The thigh cuff of a walking exoskeleton slides on the end of a leg tube. This part closes the top of the cuff's socket. It guides the tube, keeps the tube's end in, and lets the wearer take the cuff off without tools.

Heights count from the socket's top face.

- Socket: aluminium, 23.5 mm across, with an M20 x 1 internal thread 9 mm deep.
- Cuff: its cloth stands behind the socket, 14 mm from the axis, and reaches 15 mm above the top face. The top 7 mm of it are bound with tape, which comes 0.3 mm nearer. The part must turn clear of it.
- Tube: 16 mm outside, anodised. It slides 42 mm and also turns.
- The tube carries an 18.7 mm head that must be stopped 7 mm below the top face.
- Side force from the tube: up to about 80 N.
- It must not work loose in walking, and must run dry in sweat, dust and rain.
- 2,000 a year.

Acetal slides dry on anodised aluminium and does not mind sweat, so the part can be its own bearing. The bore is 16.4 mm and guides the tube over 9.5 mm. At 80 N that is 80 / (16.4 × 9.5), about 0.5 MPa.

The threaded neck reaches 7 mm down, and its end stops the tube's head. Above the socket a skirt 21 mm high gives the fingers something to hold, with four ribs 1.5 mm proud. It is hollow from 2.5 mm up, which keeps the moulding's walls thin and the tube free of extra rubbing.

As drawn, the ribs do not turn clear of the cuff. At the foot their corners are √(13.75² + 1.5²) = 13.83 mm from the axis, and the bound edge is at 13.7 mm. Screwed home, the ribs' taper lets them pass the tape by only 0.01 mm; as the collar is unscrewed, their wider feet rise to the tape and rub on it. The ribs must be cut down to 0.8 mm proud (`NUT_RIB_H`). Their corners then reach √(13.05² + 1.5²) = 13.14 mm, which leaves 0.56 mm.

A groove 0.75 mm deep under the skirt takes a 1 mm O-ring. Squeezed on the socket's face, it adds the drag that stops the collar unscrewing.

The blank comes from a plain two-plate mould. The thread and its run-out are cut on a lathe afterwards, which saves an unscrewing mould that 2,000 a year would hardly pay for.

CAD program (build123d, mm):

```python
"""Cuff collar."""

import math
from build123d import *

NUT_THREAD = 20
NUT_THREAD_L = 7
NUT_D, NUT_H, NUT_BORE, NUT_RIBS, NUT_RIB_AT, NUT_RIB_W, NUT_RIB_H = 24.5, 21, 16.4, 4, 0, 3, 1.5
NUT_RELIEF_D, NUT_RELIEF_W = 18.6, 1.5
LOCK_GROOVE_W = 1.4
LOCK_GROOVE_DEPTH = 0.75
RIB_T = 1.1


def polar(radius, degrees):
    return radius * math.cos(math.radians(degrees)), radius * math.sin(math.radians(degrees))


def turned(profile):
    """The solid of a turned profile: (diameter, z) or (diameter, z, chamfer), all the way round."""
    with BuildPart() as part:
        with BuildSketch(Plane.XZ):
            Polygon(*[(d / 2, z) for d, z in chamfered(profile)], align=None)
        revolve(axis=Axis.Z)
    return part.part


def chamfered(profile):
    points = []
    for k, (d, z, *size) in enumerate(profile):
        for other in (profile[k - 1], profile[(k + 1) % len(profile)]) if size else ():
            share = size[0] / math.hypot((other[0] - d) / 2, other[1] - z)
            points.append((d + (other[0] - d) * share, z + (other[1] - z) * share))
        if not size:
            points.append((d, z))
    return points


def rib(a, b, z0, z1, root=RIB_T + 0.3, tip=RIB_T - 0.1):
    """A drafted rib from a to b, with its root at z0."""
    a, b = Vector(*a), Vector(*b)
    way = (b - a).normalized()
    across, lean = Vector(-way.Y, way.X), (root - tip) / 2
    rims = [Wire.make_polygon([p + across * s * wide / 2 + Vector(0, 0, z) for p, s in ((a + way * short, 1), (b - way * short, 1), (b - way * short, -1), (a + way * short, -1))])
            for z, wide, short in ((z0, root, 0), (z1, tip, lean))]
    return Solid.make_loft(rims, ruled=True)


def lock_groove():
    outer = NUT_THREAD + 2 * LOCK_GROOVE_W
    return turned([(NUT_THREAD, 0), (outer, 0), (outer, LOCK_GROOVE_DEPTH), (NUT_THREAD, LOCK_GROOVE_DEPTH)])


def cuff_collar_moulding():
    skirt = NUT_D - 2 * NUT_H * math.tan(math.radians(0.75))
    with BuildPart() as collar:
        add(turned([(NUT_BORE, -NUT_THREAD_L), (NUT_THREAD, -NUT_THREAD_L, 0.5), (NUT_THREAD, 0), (NUT_D, 0), (skirt, NUT_H, 0.6), (NUT_THREAD + 1, NUT_H), (NUT_THREAD, 2.5), (NUT_BORE + 0.2, 2.5)]))
        for angle in range(NUT_RIB_AT, 360, 360 // NUT_RIBS):  # ribs for the fingers
            add(rib(polar(NUT_D / 2 - 1.2, angle), polar(NUT_D / 2 + NUT_RIB_H, angle), 0, NUT_H - 2, NUT_RIB_W, NUT_RIB_W - 0.6))
        add(lock_groove(), mode=Mode.SUBTRACT)
    return collar.part


with BuildPart() as collar:
    add(cuff_collar_moulding())
    add(turned([(NUT_RELIEF_D, -NUT_RELIEF_W), (NUT_D, -NUT_RELIEF_W), (NUT_D, 0), (NUT_RELIEF_D, 0)]), mode=Mode.SUBTRACT)  # the thread's run-out

result = collar.part
```
